Guests lean on the front of our serving robot's trays, and staff must still be able to lift them off without tools. Two small pieces under each tray should locate it and stop it from tipping.

The tray is ABS with a flat underside. It lies on a 5 mm thick frame whose front edge is 115 mm ahead of the tray's middle. The frame has notches 7 mm wide for each piece. Their ends lie 72 mm ahead of the middle and 102 mm behind, and the frame's back edge is at 115 mm. To remove the tray, staff raise its front by 2° about that back edge and draw it forward by 12 mm.

A hand presses with 100 N, 182 mm ahead of the middle. The trays go through hot washing-up water. With two trays a robot, we need 800 a year.

The piece must drop into the notches, hook under the frame behind and let go when the front is raised. All of that is an outline, so it is routed from 5 mm ABS sheet, the tray's own material, which glues well to it. A 2 mm cutter makes the radius at the toe's root. A laser would melt the edges, and ABS gives off hydrogen cyanide as it burns. In the 7 mm notches it has 1 mm of play at each side.

It runs from 71.5 mm ahead to 101.5 mm behind, 0.5 mm short of each notch end, and is 4.5 mm deep, so it ends within the frame's thickness. Raising the front by 2° lifts that end by 6.5 mm, clear of the notch.

At the back a toe, 9 mm long and 5 mm high, reaches under the frame with 1.5 mm of play and a sloped tip to find its way in. A hand near a corner can put nearly all of its tipping moment, 100 × 67 = 6.7 N m, on one toe, which is about 30 N. That is 30 × 6 / 20.8 = 9 MPa at its root, which has a 1 mm radius.

CAD program (FreeCAD, mm):

```python
"""Tray runner. x runs backward from the tray's middle, and the edge at y = 0 is bonded under its floor."""

import FreeCAD as App
import Part
from FreeCAD import Vector
from math import sqrt

FRAME_D = 230
FRAME_BAR = 20
FRAME_FRONT = 50
FRAME_T = 5
RUNNER_T = 5
RUNNER_PLAY = 0.5
NOTCH = (7, 7)
TOE = (9, 5, 1.5)
RUNNER_ENDS = (FRAME_FRONT - FRAME_D / 2 - NOTCH[1], FRAME_D / 2 - FRAME_BAR + NOTCH[1])
LEAD_IN = 1

front, back, (long, high, play) = RUNNER_ENDS[0] + RUNNER_PLAY, RUNNER_ENDS[1] - RUNNER_PLAY, TOE
keel, toe = RUNNER_PLAY - FRAME_T, -FRAME_T - play
points = [Vector(x, y, 0) for x, y in (
    (back, toe + LEAD_IN), (back, 0), (front, 0), (front, keel + LEAD_IN), (front + LEAD_IN, keel),
    (back - 3 * long, keel), (back - 2 * long, toe - high), (back + long, toe - high),
    (back + long, toe - 2 * LEAD_IN), (back + long - 3 * LEAD_IN, toe), (back + LEAD_IN, toe))]
middle = LEAD_IN * (1 - 1 / sqrt(2))
fillet = Part.Arc(points[-1], Vector(back + middle, toe + middle, 0), points[0]).toShape()
outline = Part.Wire(Part.makePolygon(points).Edges + [fillet])

result = Part.Face(outline).extrude(Vector(0, 0, RUNNER_T))
Part.show(result)
```
